Design the link between shoulder and elbow of a 20 kg welding robot. Datum: shoulder axis, along y; z runs up the link. The elbow axis is parallel, at z = 750.

- Shoulder drive: output disc Ø150, face at y = −66, sixteen M10 threads on a 114 circle.
- Elbow drive: Ø112, face at y = −82, sixteen M8 on 88.
- Shoulder stops: Ø25 buffers on the turret, 116 mm below the axis, centred at y = −89.5, with faces at x = ±35; their block reaches y = −102. The link must land on them half a degree beyond −90° and +155°.
- Elbow stop: a Ø20 pin at x = −29, z = 649, 105 mm from the elbow axis, meets lugs between y = −82 and −66.
- Elbow housing: beyond 139 mm from its axis it sweeps out to y = −102.
- Cables: Ø13, Ø9 and an earth wire arrive, and the first two leave, by M32 × 1.5 glands on the inner side.

Peak torque is 2500 N m at the shoulder and 1029 at the elbow. Stiffness matters most. 400 a year; spatter and dust.

Stiffness and a cable way both call for a closed hollow section. I cast it in ductile iron round a core: for the same outline it bends less than half as much as aluminium.

The inner face lies at y = −104, 2 mm clear of stop block and elbow. From there the section is 99 mm deep, with walls of 9 to 10 mm. At its narrowest, 109 mm, 2500 N m gives about 23 MPa for a plain box. The coved outer corners raise that somewhat, still far below the iron's yield.

Each end is a round hub with a milled pilot. The drive screws go in from outside, through recesses that caps close. The caps do not close the hollow: the upper pocket cuts into it between z = 636 and 658 and leaves a mouth of about 68 × 50 mm, through which spatter and dust would fall onto the cables. The long core needs its second support there, so I keep the mouth and close the hollow with a plug: silicone foam 30 mm thick, cut 3 mm larger all round than the hollow (about 98 × 77 mm there), pushed in through the mouth after painting and glued just below z = 636 with silicone adhesive. The cables leave at z = 390, so none has to pass it. Two lugs cast on the lower hub meet the buffers; the rear one stands out past the arm's back, so it has a broader heel. A 42 mm boss near the elbow holds the stop pin, 20 mm deep.

The two gland threads open into the lower pocket and the hollow. The lower pocket cuts into the hollow too, between z = 148 and 160, and the cables pass there; a plastic hood, held by two M4 screws in the pocket's floor, shields them.

CAD program (FreeCAD, mm):

```python
"""Lower arm."""

import math

import FreeCAD as App
import Part
from FreeCAD import Vector


def facing_y(y, x=0, z=0, way=1):
    return App.Placement(Vector(x, y, z), App.Rotation(Vector(1, 0, 0), -90 * way))


def facing_z(z):
    return App.Placement(Vector(0, 0, z), App.Rotation())


def side(y):
    """A plane across y in which (u, v) reads as (x, z)."""
    return facing_y(y, way=-1)


def offset(at, distance):
    """The plane, moved along its normal."""
    return at * facing_z(distance)


def polar(radius, angle):
    return radius * math.cos(math.radians(angle)), radius * math.sin(math.radians(angle))


def ring(circle, count, start=0):
    return tuple(polar(circle / 2, start + 360 * k / count) for k in range(count))


def grid(u, v, at=(0, 0)):
    return tuple((at[0] + a * u / 2, at[1] + b * v / 2) for a, b in ((-1, -1), (1, -1), (1, 1), (-1, 1)))


def oblong(u, v, r=0, at=(0, 0)):
    return [(*corner, r) for corner in grid(u, v, at)]


def between(u0, u1, v0, v1, r=0):
    return oblong(u1 - u0, v1 - v0, r, ((u0 + u1) / 2, (v0 + v1) / 2))


def stepped(z, *steps):
    """The (diameter, z) line of a stepped round that starts at z; each step is (diameter, z of its end)."""
    line = []
    for d, end in steps:
        line += [(d, z), (d, end)]
        z = end
    return line


PITCH = {4: 0.7, 6: 1}
TAP_DRILL = {4: 3.3, 6: 5}
CLEARANCE = {8: 9, 10: 11}
COUNTERBORE = {8: 15, 10: 18}
FINE = 1.5  # pitch of the threads for glands and sockets
DRILL_POINT = 140
LEAD_IN = 0.5
BEARING_GRIP = 0.02

ARM_LENGTH = 750
TRAVEL = {"J2": (-90, 155)}
STOCK = 3  # machining stock on castings
DRAFT = 1.5
CAST_ROUND = 1.5  # on cast edges that stand out where a hand passes
MARK_WIDTH, MARK_RUN_OUT, MARK_DEPTH = 5, 3, 3  # the zero marks of all six axes
BUFFER_LENGTH = 8
STOP_PIN, STOP_SLEEVE = (20, 40), (32, 20)  # ISO 2338 in a polyurethane sleeve
STOP_PIN_HOLE = (STOP_PIN[0] + BEARING_GRIP, STOP_PIN[1] - STOP_SLEEVE[1])
GLAND_THREAD = 32
PORT_THREAD = 17
PLATE = 3.04
LOCK_WASHER, LUG = (8, 4.3, 0.5), 1
STOP_BLOCK = (54, 38, 44)
ARM_IN, ARM_PARTING, ARM_WALL, ARM_COVE = -104, -110, 9, 17
ARM_ROWS = [(12, -80, 72, -203), (80, -110, 56, -203), (160, -128, 25, -203), (240, -137, 0, -203), (320, -138, -16, -203),
            (400, -137, -23, -203), (480, -131, -22, -203), (555, -122, -12, -203), (620, -110, 8, -199), (685, -97, 42, -172),
            (745, -79, 76, -137), (790, -56, 56, -129)]  # z, rear, front, outer face
HUB_D, HUB_OUT, HUB_RING, HUB_FACE = 172, -205, (200, -76), -62
POCKET_D, POCKET_FLOOR, LOBE_AT, LOBE_D = 152, -128, (-48, 120), 80
TOP_HUB_D, TOP_HUB_CROWN, TOP_HUB_OUT, TOP_HUB_FACE = 158, 126, -131, -79
SCOOP = [(-82, 636, 24), (-20, 636, 36), (50, 752, 0), (-54, 752, 0)]
CLAMP_BOSSES, CLAMP_BOSS, CLAMP_TOP = ((-76, 269), (-72, 525)), (46, 30), -212
CLAMP_BOSS_FOOT, CLAMP_BOSS_HEIGHT, CLAMP_BOSS_DRAFT = oblong(*CLAMP_BOSS, CLAMP_BOSS[1] / 2 - 1), 12, 5
CLAMP_HOLES = tuple((x + dx, z) for x, z in CLAMP_BOSSES for dx in (-10, 10))
J2_STOPS, LUG_Y = (TRAVEL["J2"][0] - 0.5, TRAVEL["J2"][1] + 0.5), -82  # where the lugs on the hub come to lie flat on their buffers
J2_LUG = [(0, -68), (0, -127, 3), (13, -122, 6), (36, -46)]  # from the buffer's face, and from the axis
J2_REAR_LUG = [*J2_LUG[:2], (40, -107, 6), J2_LUG[3]]  # it stands out past the arm's back, so a broad heel carries it onto the arm
ARM_HOLLOW = (148, 658)  # it opens into the upper pocket, where the core is held; a foam plug, glued in just below z = 636, closes it
ARM_PORTS = [facing_y(ARM_IN, *spot) for spot in ((-40, 145), (-76, 390))]  # the upper one lies outside all that the elbow sweeps
ARM_PORT_DEPTH = ARM_IN - POCKET_FLOOR + 1
ARM_EARTH_BOLT = facing_y(POCKET_FLOOR, -62, 126, -1)
ARM_HOLES, ARM_HOLE_D = ((-70, 100), (-24, 112), (-70, 650)), 6.6  # for clamping
HUB_SEAT = (facing_y(HUB_FACE), 150, 4)  # face, diameter, depth
TOP_HUB_SEAT = (facing_y(TOP_HUB_FACE, z=ARM_LENGTH), 112, 3)
ARM_MARKS = ((HUB_SEAT[0], 88, HUB_RING[0] / 2 + MARK_RUN_OUT), (TOP_HUB_SEAT[0], -TOP_HUB_D / 2 - MARK_RUN_OUT, -66))
CAP_SEATS = [(side(POCKET_FLOOR), 144, PLATE), (facing_y(TOP_HUB_OUT, z=ARM_LENGTH, way=-1), 116, PLATE)]
CAP_RECESSES = ((138, -100), (108, -104))  # diameter, floor
J3_STOP_R, J3_STOP_ANGLE, J3_STOP_Y, J3_STOP_BOSS = 105, -106, -86, 42
J3_STOP = facing_y(J3_STOP_Y, polar(J3_STOP_R, J3_STOP_ANGLE)[0], ARM_LENGTH + polar(J3_STOP_R, J3_STOP_ANGLE)[1])
HOOD_AT = facing_y(POCKET_FLOOR, *LOBE_AT, -1)
HOOD_BOLTS = (polar(44, -82), polar(44, -54))
ARM_HUB_BOLTS = [(side(HUB_FACE - HUB_SEAT[2]), ring(114, 16), 10, 30, 4),
                 (facing_y(TOP_HUB_FACE - TOP_HUB_SEAT[2], z=ARM_LENGTH, way=-1), ring(88, 16), 8, 18, 4)]  # face, spots, size, grip, depth of the counterbore


def outline(corners, at):
    """A wire through corners (u, v) or (u, v, r): r > 0 rounds the corner."""
    points = [Vector(c[0], c[1], 0) for c in corners]
    cuts = []
    for k, (p, corner) in enumerate(zip(points, corners)):
        r = corner[2] if len(corner) > 2 else 0
        if r > 0:
            a, b = (points[k - 1] - p).normalize(), (points[(k + 1) % len(points)] - p).normalize()
            half = a.getAngle(b) / 2
            leg = r / math.tan(half)
            middle = p + (a + b).normalize() * (r / math.sin(half) - r)
            cuts.append((at.multVec(p + a * leg), at.multVec(middle), at.multVec(p + b * leg)))
        else:
            cuts.append((at.multVec(p), None, at.multVec(p)))
    edges = []
    for (start, middle, end), after in zip(cuts, cuts[1:] + cuts[:1]):
        if middle is not None:
            edges.append(Part.Arc(start, middle, end).toShape())
        if (after[0] - end).Length > 1e-6:
            edges.append(Part.LineSegment(end, after[0]).toShape())
    return Part.Wire(edges)


def inset(corners, by):
    """The same rounded outline, moved inward."""
    points = [Vector(c[0], c[1], 0) for c in corners]
    hand = math.copysign(1, sum(p.cross(q).z for p, q in zip(points, points[1:] + points[:1])))
    moved = []
    for k, (p, corner) in enumerate(zip(points, corners)):
        a, b = (p - points[k - 1]).normalize(), (points[(k + 1) % len(points)] - p).normalize()
        q = p + Vector(-a.y - b.y, a.x + b.x, 0) * (hand * by / (1 + a.dot(b)))
        r = corner[2] if len(corner) > 2 else 0
        moved.append((q.x, q.y, max(r - math.copysign(1, hand * a.cross(b).z) * by, 2) if r else 0))
    return moved


def prism(corners, at, length, draft=0):
    """An outline drawn out along the plane's normal; with draft it narrows on its way."""
    if draft:
        end = inset(corners, abs(length) * math.tan(math.radians(draft)))
        return Part.makeLoft([outline(corners, at), outline(end, offset(at, length))], True, True)
    return Part.Face(outline(corners, at)).extrude(at.Rotation.multVec(Vector(0, 0, length)))


def spun(line, at):
    """A body of revolution about the plane's normal; the line's points are (diameter, z) or (diameter, z, corner)."""
    upright = at * App.Placement(Vector(0, 0, 0), App.Rotation(Vector(1, 0, 0), 90))
    section = Part.Face(outline([(p[0] / 2, *p[1:]) for p in line], upright))
    return section.revolve(at.Base, at.Rotation.multVec(Vector(0, 0, 1)), 360)


def drum(d, z0, z1, at, draft=0):
    """A cylinder of diameter d at z0; with draft it narrows toward z1."""
    return spun([(0, z0), (d, z0), (d - 2 * abs(z1 - z0) * math.tan(math.radians(draft)), z1), (0, z1)], at)


def cut_at(part, places, line):
    """Cuts a round hole of this (diameter, z) line at each place."""
    closed = [(0, line[0][1]), *line, *([(0, line[-1][1])] if line[-1][0] else [])]
    return part.cut([spun(closed, place) for place in places])


def places(face, spots):
    return [face * App.Placement(Vector(u, v, 0), App.Rotation()) for u, v in spots]


def point_of(d, angle=DRILL_POINT):
    return d / 2 / math.tan(math.radians(angle / 2))


def drill(part, at, d, depth):
    return cut_at(part, at, [(d, 0.5), (d, -depth), (0, -depth - point_of(d))])


def tap(part, face, spots, size, grip, length):
    core = TAP_DRILL[size]
    thread = math.ceil(length - grip + 1.5 * PITCH[size])
    drilled = thread + 2 * PITCH[size]
    return cut_at(part, places(face, spots), [*stepped(0.5, (size, -thread), (core, -drilled)), (0, -drilled - point_of(core))])


def clear(part, face, spots, size, grip, sunk):
    """Clearance holes, with their counterbores."""
    return cut_at(part, places(face, spots), stepped(-0.5, (CLEARANCE[size], grip), (COUNTERBORE[size], grip + sunk + 0.5)))


def bore(part, face, d, depth):
    return cut_at(part, [face], [(d + 2 * LEAD_IN, 0), (d, -LEAD_IN), (d, -depth)])


def port(part, face, size, depth):
    """A hole right through a wall, with a fine thread in its mouth."""
    return cut_at(part, [face], stepped(0.5, (size, -PORT_THREAD), (size - FINE, -depth)))


def skim(part, region, at, height=8):
    """A machined face: takes off what stands above the plane, within a diameter or an outline."""
    if isinstance(region, list):
        return part.cut(prism(region, at, height))
    return part.cut(drum(region, 0, height, at))


def blend(part, radius, x, y, z, reach):
    """Rounds the seam round the foot of a boss that stands at (x, z) on a face at y."""
    seam = [e for e in part.Edges
            if all(abs(v.Y - y) < 2 and math.hypot(v.X - x, v.Z - z) < reach for v in e.Vertexes)]
    return part.makeFillet(radius, seam)


def arm_section(z, rear, front, out):
    """Coved toward the outside, and drafted both ways from the parting."""
    lean, cove = (ARM_PARTING - out) * math.tan(math.radians(3)), ARM_COVE

    def half(x, way):
        return [(x + way * 0.4, ARM_IN, 4), (x, ARM_PARTING), (x + way * lean, out + cove, 4),
                (x + way * (lean + 0.62 * cove), out + 0.62 * cove, 9), (x + way * (lean + cove), out, 4)]

    return outline([*half(rear, 1), *reversed(half(front, -1))], facing_z(z))


def j2_lug(way, corners):
    lug = prism([(way * (STOP_BLOCK[0] / 2 + BUFFER_LENGTH + u - 0.4), *rest) for u, *rest in corners],
                side(ARM_PARTING + 2), ARM_PARTING + 2 - LUG_Y, 1.1)
    return lug.makeFillet(CAST_ROUND, [e for e in lug.Edges if abs(e.Vertexes[0].Y - e.Vertexes[-1].Y) < 1e-4])


def keyhole(y, grown):
    """The lower pocket: a round over the hub that runs up into a lobe."""
    big, small = POCKET_D / 2 + grown, LOBE_D / 2 + grown
    way, reach = math.degrees(math.atan2(LOBE_AT[1], LOBE_AT[0])), math.hypot(*LOBE_AT)
    spread = math.degrees(math.acos((big - small) / reach))

    def hub(angle):
        u, v = polar(big, angle)
        return Vector(u, y, v)

    def lobe(angle):
        u, v = polar(small, angle)
        return Vector(LOBE_AT[0] + u, y, LOBE_AT[1] + v)

    return Part.Wire([
        Part.Arc(hub(way + spread), hub(way + 180), hub(way - spread)).toShape(),
        Part.LineSegment(hub(way - spread), lobe(way - spread)).toShape(),
        Part.Arc(lobe(way - spread), lobe(way), lobe(way + spread)).toShape(),
        Part.LineSegment(lobe(way + spread), hub(way + spread)).toShape(),
    ])


def arm_outside():
    top = facing_y(0, z=ARM_LENGTH)
    part = Part.makeLoft([arm_section(*row) for row in ARM_ROWS], True, False, False, 8)
    ring_d, ring_y = HUB_RING
    part = part.fuse(spun([(0, HUB_OUT), (HUB_D - 2, HUB_OUT, 3), (HUB_D + 4, ARM_PARTING), (HUB_D + 4, ring_y - 4, 4), (ring_d, ring_y, 2),
                           (ring_d, HUB_FACE + STOCK), (0, HUB_FACE + STOCK)], facing_y(0)))
    part = part.fuse(spun([(0, TOP_HUB_OUT), (TOP_HUB_CROWN, TOP_HUB_OUT, 3), (TOP_HUB_D, ARM_PARTING - 1), (TOP_HUB_D - 2, TOP_HUB_FACE + STOCK),
                           (0, TOP_HUB_FACE + STOCK)], top))
    part = part.fuse([j2_lug(way, corners).rotated(Vector(0, 0, 0), Vector(0, 1, 0), -angle)
                      for angle, way, corners in zip(J2_STOPS, (-1, 1), (J2_REAR_LUG, J2_LUG))])
    part = part.fuse(drum(J3_STOP_BOSS, ARM_PARTING - J3_STOP_Y, STOCK, J3_STOP, 3)).removeSplitter()
    part = blend(part, 4, J3_STOP.Base.x, ARM_IN, J3_STOP.Base.z, J3_STOP_BOSS / 2 + 1)
    part = part.fuse(Part.makeLoft([keyhole(ARM_PARTING, 11), keyhole(HUB_OUT + 1, 7.5)], True, True)).removeSplitter()
    out = ARM_ROWS[4][3]
    for x, z in CLAMP_BOSSES:
        boss = prism(CLAMP_BOSS_FOOT, facing_y(CLAMP_TOP + CLAMP_BOSS_HEIGHT, x, z, -1), CLAMP_BOSS_HEIGHT + 2, CLAMP_BOSS_DRAFT)
        part = part.fuse(boss).removeSplitter()
        part = blend(part, 4, x, out, z, CLAMP_BOSS[0] / 2 + 2)
    return part


def arm_room():
    """The hollow, with the pocket at each end."""
    rows = [row for row in ARM_ROWS if LOBE_AT[1] - 45 < row[0] < ARM_LENGTH - 50]
    part = Part.makeLoft([outline([(rear + ARM_WALL + 1, ARM_IN - ARM_WALL, 8), (rear + ARM_WALL + 5, out + 27, 8), (rear + 31, out + ARM_WALL, 8),
                                   (front - 31, out + ARM_WALL, 8), (front - ARM_WALL - 5, out + 27, 8), (front - ARM_WALL - 1, ARM_IN - ARM_WALL, 8)],
                                  facing_z(z)) for z, rear, front, out in rows], True, False, False, 8)
    part = part.common(Part.makeBox(400, 300, ARM_HOLLOW[1] - ARM_HOLLOW[0], Vector(-200, -300, ARM_HOLLOW[0])))
    part = part.fuse(Part.makeLoft([keyhole(POCKET_FLOOR, -2), keyhole(HUB_OUT - 30, 1)], True, True))
    part = part.fuse(prism(SCOOP, side(TOP_HUB_OUT), 100, -DRAFT))
    for (face, _, _), (d, floor) in zip(CAP_SEATS, CAP_RECESSES):
        depth = face.Base.y - floor
        part = part.fuse(spun([(26, 3), (d, 3), (d - 2, depth, 3), (30, depth, 3)], face))
    return part.removeSplitter()


part = arm_outside().cut(arm_room())
part = skim(part, HUB_RING[0] + 4, HUB_SEAT[0])
part = skim(part, TOP_HUB_D + 4, TOP_HUB_SEAT[0])
part = skim(part, J3_STOP_BOSS + 4, J3_STOP)
for face, d, depth in CAP_SEATS:
    part = skim(part, d, offset(face, -depth), 50)
for spot in CLAMP_BOSSES:
    part = skim(part, oblong(60, 40, 0, spot), side(CLAMP_TOP))
for seat in (HUB_SEAT, TOP_HUB_SEAT):
    part = bore(part, *seat)
for face in ARM_PORTS:
    part = port(part, face, GLAND_THREAD, ARM_PORT_DEPTH)
part = drill(part, [facing_y(ARM_IN, *spot) for spot in ARM_HOLES], ARM_HOLE_D, ARM_IN - TOP_HUB_OUT + 1)
for bolts in ARM_HUB_BOLTS:
    part = clear(part, *bolts)
part = part.cut(drum(STOP_PIN_HOLE[0], 0.5, -STOP_PIN_HOLE[1], J3_STOP))
for face, d, depth in CAP_SEATS:
    part = tap(part, offset(face, -PLATE), ((0, 0),), 4, PLATE, 12)
part = tap(part, side(CLAMP_TOP), CLAMP_HOLES, 6, 0, 8)
part = tap(part, HOOD_AT, HOOD_BOLTS, 4, 4, 12)
part = tap(part, ARM_EARTH_BOLT, ((0, 0),), 4, LUG + LOCK_WASHER[2], 8)
for face, u0, u1 in ARM_MARKS:
    part = part.cut(prism(between(u0, u1, -MARK_WIDTH / 2, MARK_WIDTH / 2, 2), offset(face, 0.5), -MARK_DEPTH - 0.5))

result = part.removeSplitter()
Part.show(result)
```
